We need the power button for a window cleaning robot, 50,000 a year. It sits in the roof and works a small switch below. Datum: the roof's outer face on the button's axis, heights positive outward.

- Roof: 2.2 mm thick, with a round hole of 20.5 mm.
- Switch: plunger 3.5 mm across, tip at −3.0, travel 0.25 mm, about 2.5 N. Its body's top is at −4.5.
- A foam ring, 11 mm outside, 4 mm bore and 5 mm thick when free, stands on the switch body and pushes the button outward.
- Two screw bosses under the roof leave a radius of 13.4 mm. The circuit board is at −8.

The button must not fall out, and the foam must not hold the switch pressed. It goes in from inside before the board. Expect wet fingers and splashes.

The button has to stay in its hole, return by itself and leave the switch alone until pressed. I mould it in ABS as a fully round piece, so it fits at any angle.

The cap is 20 mm across, which leaves 0.25 mm all round in the hole. A flange of 22.8 mm, 1.2 mm thick, catches under the roof. It still laps 0.9 mm if the cap sits hard to one side.

The cap is hollow with a 1.5 mm top. Between its underside and the switch body the foam has 3.4 mm, so it is squeezed by 1.6 mm and holds the flange up. A central stem, 2.4 mm at its tip, ends 0.4 mm above the plunger. Total travel is 0.4 + 0.25 = 0.65 mm.

The top stands 0.4 mm proud and goes 0.25 mm below the roof when pressed, enough to feel. The outside tapers slightly from the flange, so the mould parts there.

The button alone can't keep splashes out. Water would run through the 0.25 mm gap, and the bare flange is no seal, least of all when it is pressed 0.65 mm clear of the roof. So I ask the roof's designer for a film over the button: polyester 0.15 mm thick and 32 mm across, embossed 0.5 mm high over the middle 24 mm, and glued to the roof all round outside that, on a ring 4 mm wide. It clears the cap by 0.1 mm, so a finger moves it 0.1 + 0.65 = 0.75 mm to the end of the travel. The air under it escapes inward through the gap.

CAD program (build123d, mm):

```python
"""Button. Z is its axis and points outward; the roof's outer face, the brief's datum, lies at Z = 76."""

from build123d import *

WALL = 2
CROWN_Z = 76
BUTTON_D = 20
PANEL_Z = 68
ROOF_Z = CROWN_Z - 1.1 * WALL
PLUNGER_H = 5
STEM_GAP = 0.4


def outline(*points, mode=Mode.ADD):
    """A polygon in the open sketch, drawn either way round."""
    area = sum(a[0] * b[1] - a[1] * b[0] for a, b in zip(points, points[1:] + points[:1]))
    Polygon(*(points if area > 0 else points[::-1]), align=None, mode=mode)


top, r, stem = CROWN_Z + 0.4, BUTTON_D / 2, PANEL_Z + PLUNGER_H + STEM_GAP  # the top stays 0.1 under the roof's splash film
with BuildPart() as part:
    with BuildSketch(Plane.XZ) as profile:
        outline((0, top), (r - 0.05, top), (r, ROOF_Z), (r + 1.4, ROOF_Z), (r + 1.4, ROOF_Z - 1.2), (r - 1.4, ROOF_Z - 1.2), (r - 1.5, top - 1.5), (1.3, top - 1.5), (1.2, stem), (0, stem))
        fillet([profile.vertices().sort_by_distance((x, z, 0))[0] for x, z in ((r, top), (r - 1.5, top - 1.5), (1.3, top - 1.5))], 0.5)
    revolve(axis=Axis.Z)

result = part.part
```
